This block caps a soda maker's tilting bottle holder, feeds gas and houses two relief valves. Datum: bottle axis, block's underside; y rear, z up.

- Socket below: screws at (±26, ±13), (0, ±26); bottle thrust 830 N at 11 bar. Its seal leaves a 28 mm hole to the bottle.
- Gas, up to 115 bar: M6 elbow, 13.5 mm stud, seat at z 19, O-ring 6 x 1.5. Injector: M12 x 1, 18 mm long, 17 mm hexagon, seat at z -22, O-ring 11 x 1.5.
- Valves at x ±13.5, z 7.5: poppets 10.2 mm across, springs of 23.3 and 32.3 N, to lift at 8 and 11 bar. M12 x 1 caps in front; 3.5 mm pistons with 4.8 mm collars behind, reaching y 27.5, each with an O-ring 3 x 1.2 in its collar. Tilting the holder pushes them up to 3 mm forward, which opens the valves and vents the bottle.
- Holder tilts 24° about z -6. A sprung tongue (nose radius 2.2, 40 mm from that axis, 44° up at the rear) must click at both ends, lifting 2.1 mm.
- Drinking water; 100,000 yearly.

Two valves, a gas inlet and the click all sit on this block, so I mould them as one piece in acetal, which suits water and takes clean threads. One side core forms each valve bore from the front. The bore only narrows toward the rear: spring room, raised seat, piston bore, guide.

The seat follows from the springs: 23.3 N at 0.8 MPa needs 29 mm², a 6.1 mm circle, which is the middle of a 0.4 mm land round a 5.7 mm bore. Ports of 2.4 mm lead up from inside the seal's hole, and a hole on top of each barrel lets the gas out.

The plate is 4 mm thick, and 2.8 mm ribs run from screw to screw against the 830 N. A 19 mm spigot carries the injector. The lip round its O-ring is the most stressed place, 46 MPa at 115 bar as a thick ring, so it needs a burst test.

Two fins at the rear form the cams, with a steeper flank for the tilted place. All threads are tapped after moulding, which saves unscrewing cores.

CAD program (FreeCAD, mm):

```python
"""Manifold."""

from math import radians, tan

import FreeCAD as App
import Part
from FreeCAD import Vector

WALL = 2.5
DRAFT = 1
FINE_DRAFT = 0.6
CLEARANCE = 3.9
BOSS_D = 7.6
SEAM_Z = 10
BODY_H = 341.5
CHASSIS_T = 3
HAT_H = 43
CHASSIS_Z = SEAM_Z + BODY_H + WALL
DECK_Z = CHASSIS_Z + HAT_H
CONNECTOR_H = 36
PORT_AT = 26
PORT_D = 6
PORT_CORE = 5
PORT_GLAND = 9.6
RING_GAP = 1.2
CONNECTOR_Z = DECK_Z - CHASSIS_T - CONNECTOR_H
ELBOW_THREAD = 13.5
ELBOW_H = 8
HOSE_Z = CONNECTOR_Z + PORT_AT
SOCKET_R = 23.5
TILT_Z = 351
TILT = 24
SOCKET_RISE = 6
FLANGE_W = 61
FLANGE_L = 35
FLANGE_CORNER = 4.5
LUG_X = 26
LUG_Y = 13
EAR_Y = 26
STOUT_RIB = 2.8
MANIFOLD_T, MANIFOLD_H, MANIFOLD_BOSS_H, INLET_D, SPIGOT_D, SPIGOT_H, SPIGOT_GLAND = 4, 18, 7, 13.5, 19, 22, 14.4
FINE_D = 12
FINE_PITCH = 1
INJECTOR_THREAD = 18
SIDE_SCREWS, END_SCREWS = [(x, y) for x in (-LUG_X, LUG_X) for y in (-LUG_Y, LUG_Y)], [(0, -EAR_Y), (0, EAR_Y)]
HOLDER_SCREWS, MANIFOLD_Z = SIDE_SCREWS + END_SCREWS, TILT_Z + SOCKET_RISE
FINE_TAP, FINE_DEPTH = INJECTOR_THREAD + 1.5 * FINE_PITCH, INJECTOR_THREAD + 3.1 * FINE_PITCH
INLET_H, INLET_TAP = HOSE_Z - ELBOW_H - MANIFOLD_Z, ELBOW_THREAD + 2
DETENT_R, DETENT_AT, DETENT_NOSE, DETENT_LIFT, DETENT_FLANKS = 40, 44, 2.2, 2.1, (-34, 46)
TONGUE_W = 20
FIN_X = 5.5
FIN_T = 3.4
VALVE_X, VALVE_H, BARREL_D, BARREL_STEP, TAIL_D, BARREL_END = 13.5, 7.5, 16, -4.5, 8, 21
SEAT_Y, SEAT_BORE, SEAT_LAND, SEAT_H, EXHAUST_D, LIFT = -7.5, 5.7, 0.4, 1, 3, 2
POPPET_D = 10.2
PISTON_D = 3.5
PISTON_BORE = 5
PISTON_COLLAR = 4.2
PISTON_Y = 17.5
PISTON_GAP = 1
CAP_Y = -29.5
CAP_TAP = 12
VALVE_PORTS, VALVE_PORT_D = [(-12, 0), (12, 0)], 2.4

ORIGIN = Vector(0, 0, 0)
X_AXIS = Vector(1, 0, 0)
Z_AXIS = Vector(0, 0, 1)


def lean(height, angle=DRAFT):
    return abs(height) * tan(radians(angle))


def rod(d, z0, z1, points=((0, 0),)):
    return [Part.makeCylinder(d / 2, abs(z1 - z0), Vector(x, y, min(z0, z1))) for x, y in points]


def post(d, z0, z1, points=((0, 0),)):
    """A drafted boss or cored hole, d across at z0 and narrower toward z1."""
    return [
        Part.makeCone(d / 2, d / 2 - lean(z1 - z0, FINE_DRAFT), abs(z1 - z0),
                      Vector(x, y, z0), Vector(0, 0, z1 - z0))
        for x, y in points
    ]


def rib(x, y, width, length, z0, z1):
    """A drafted rib, width by length at z0 and narrower toward z1."""
    w, l, inset = width / 2, length / 2, lean(z1 - z0, FINE_DRAFT)
    wedge = Part.makeWedge(-w, 0, -l, inset - l, inset - w, w, z1 - z0, l, l - inset, w - inset)
    return wedge.rotated(ORIGIN, X_AXIS, 90).translated(Vector(x, y, z0))


def plate(width, length, corner):
    """A drafted plate with rounded corners, width by length at its foot."""
    x, y = width / 2 - corner, length / 2 - corner
    sections = []
    for z in (0, MANIFOLD_T):
        arcs = [
            Part.makeCircle(corner - lean(z), Vector(cx, cy, z), Z_AXIS, start, start + 90)
            for cx, cy, start in ((x, y, 0), (-x, y, 90), (-x, -y, 180), (x, -y, 270))
        ]
        edges = []
        for arc, following in zip(arcs, arcs[1:] + arcs[:1]):
            side = Part.makeLine(arc.valueAt(arc.LastParameter), following.valueAt(following.FirstParameter))
            edges += [arc, side]
        sections.append(Part.Wire(edges))
    return Part.makeLoft(sections, True, True)


def valve_bore():
    """Along z: spring room, raised seat, gas room, the straight length on which the piston seals, and its guide."""
    mouth, seat, floor = (FINE_D - FINE_PITCH) / 2, SEAT_BORE / 2, SEAT_Y + SEAT_H
    bore, straight, guide = PISTON_BORE / 2, PISTON_Y - PISTON_COLLAR - PISTON_GAP - LIFT, PISTON_D / 2 + 0.07
    profile = [
        (0, CAP_Y), (mouth, CAP_Y), (mouth - lean(floor - CAP_Y, FINE_DRAFT), floor), (seat + SEAT_H, floor),
        (seat + SEAT_LAND, SEAT_Y), (seat, SEAT_Y), (seat - lean(straight - 2 - SEAT_Y, FINE_DRAFT), straight - 2),
        (bore, straight), (bore, PISTON_Y), (guide + lean(BARREL_END - PISTON_Y, FINE_DRAFT), PISTON_Y),
        (guide, BARREL_END), (0, BARREL_END),
    ]
    wire = Part.makePolygon([Vector(r, 0, z) for r, z in profile + profile[:1]])
    return Part.Face(wire).revolve(ORIGIN, Z_AXIS, 360)


def in_barrels(shape):
    """The shape laid from z along y, once in each barrel."""
    laid = shape.rotated(ORIGIN, X_AXIS, -90)
    return [laid.translated(Vector(x, 0, VALVE_H)) for x in (-VALVE_X, VALVE_X)]


def detent_cams():
    cam = rib(0, LUG_Y + 10, FIN_T, 21, MANIFOLD_T, DETENT_R)
    cam = cam.common(Part.makeCylinder(DETENT_R - DETENT_NOSE + DETENT_LIFT, 2 * TONGUE_W,
                                       Vector(-TONGUE_W, 0, -SOCKET_RISE), X_AXIS))
    for turn, flank in zip((0, TILT), DETENT_FLANKS):
        notch = Part.makeBox(TONGUE_W, 20, 50, Vector(-TONGUE_W / 2, -DETENT_NOSE, -25))
        notch = notch.rotated(ORIGIN, X_AXIS, flank).translated(Vector(0, DETENT_R, 0))
        notch = notch.rotated(ORIGIN, X_AXIS, DETENT_AT + turn).translated(Vector(0, 0, -SOCKET_RISE))
        cam = cam.cut(notch)
    cam = cam.removeSplitter()
    tips = [
        e for e in cam.Edges
        if e.BoundBox.XLength > FIN_T / 2 and e.CenterOfMass.y > LUG_Y + 2 and e.CenterOfMass.z > MANIFOLD_H
    ]
    cam = cam.makeFillet(1, tips)
    return [cam.translated(Vector(x, 0, 0)) for x in (-FIN_X, FIN_X)]


shoulder = VALVE_X + BARREL_D / 2 - 0.5

ears = plate(2 * FIN_X + FIN_T + 1, 2 * EAR_Y + BOSS_D + 1, 1)
flange = plate(FLANGE_W, FLANGE_L, FLANGE_CORNER)
socket = Part.makeCone(SOCKET_R, SOCKET_R - lean(MANIFOLD_T), MANIFOLD_T)
manifold = flange.fuse(ears).fuse(socket).removeSplitter()

for d, y0, y1 in ((BARREL_D, CAP_Y, BARREL_STEP), (TAIL_D, BARREL_STEP - 1, BARREL_END)):
    for x in (-VALVE_X, VALVE_X):
        barrel = rib(x, (y0 + y1) / 2, d + 0.3, y1 - y0, 0, VALVE_H + d / 2)
        crown = [e for e in barrel.Edges if e.BoundBox.ZMin > VALVE_H and e.BoundBox.YLength > 1]
        manifold = manifold.fuse(barrel.makeFillet(d / 2 - 0.3, crown))

# cross ribs from screw to screw
outline = [
    (-LUG_X, 0), (LUG_X, 0), (LUG_X, MANIFOLD_BOSS_H), (LUG_X - BOSS_D / 2, MANIFOLD_BOSS_H),
    (shoulder, MANIFOLD_H), (-shoulder, MANIFOLD_H), (BOSS_D / 2 - LUG_X, MANIFOLD_BOSS_H),
    (-LUG_X, MANIFOLD_BOSS_H),
]
rib_outline = Part.Face(
    Part.makePolygon([Vector(x, -FLANGE_L, z) for x, z in outline + outline[:1]])
).extrude(Vector(0, 2 * FLANGE_L, 0))
for y in (-LUG_Y, LUG_Y):
    manifold = manifold.fuse(rib(0, y, 2 * LUG_X, STOUT_RIB, MANIFOLD_T, MANIFOLD_H).common(rib_outline))
manifold = manifold.removeSplitter()

for added in (
    detent_cams(),
    post(BOSS_D + 0.4, MANIFOLD_T, MANIFOLD_BOSS_H, HOLDER_SCREWS),
    post(INLET_D, MANIFOLD_T, INLET_H),
    post(SPIGOT_D, 0, -SPIGOT_H),
):
    manifold = manifold.fuse(added)
manifold = manifold.removeSplitter()

# the threads are tapped, not moulded on unscrewing cores
cap_thread = rod(FINE_D, CAP_Y, CAP_Y + CAP_TAP)[0].fuse(
    rod(FINE_D - FINE_PITCH, CAP_Y, CAP_Y + CAP_TAP + 2 * FINE_PITCH)
).removeSplitter()

for removed in (
    post(CLEARANCE, MANIFOLD_BOSS_H, 0, HOLDER_SCREWS),
    rod(PORT_GLAND, INLET_H, INLET_H - RING_GAP),
    rod(SPIGOT_GLAND, -SPIGOT_H, RING_GAP - SPIGOT_H),
    in_barrels(valve_bore()),
    rod(VALVE_PORT_D, 0, VALVE_H, VALVE_PORTS),
    post(EXHAUST_D, VALVE_H + BARREL_D / 2, VALVE_H + POPPET_D / 2 - 0.5,
         [(x, SEAT_Y - 0.6) for x in (-VALVE_X, VALVE_X)]),
    rod(PORT_D, INLET_H, INLET_H - INLET_TAP),
    rod(PORT_CORE, INLET_H, FINE_DEPTH - SPIGOT_H),
    rod(FINE_D, -SPIGOT_H, FINE_TAP - SPIGOT_H),
    rod(FINE_D - FINE_PITCH, -SPIGOT_H, FINE_DEPTH - SPIGOT_H),
    in_barrels(cap_thread),
):
    manifold = manifold.cut(removed)

result = manifold.removeSplitter()
Part.show(result)
```
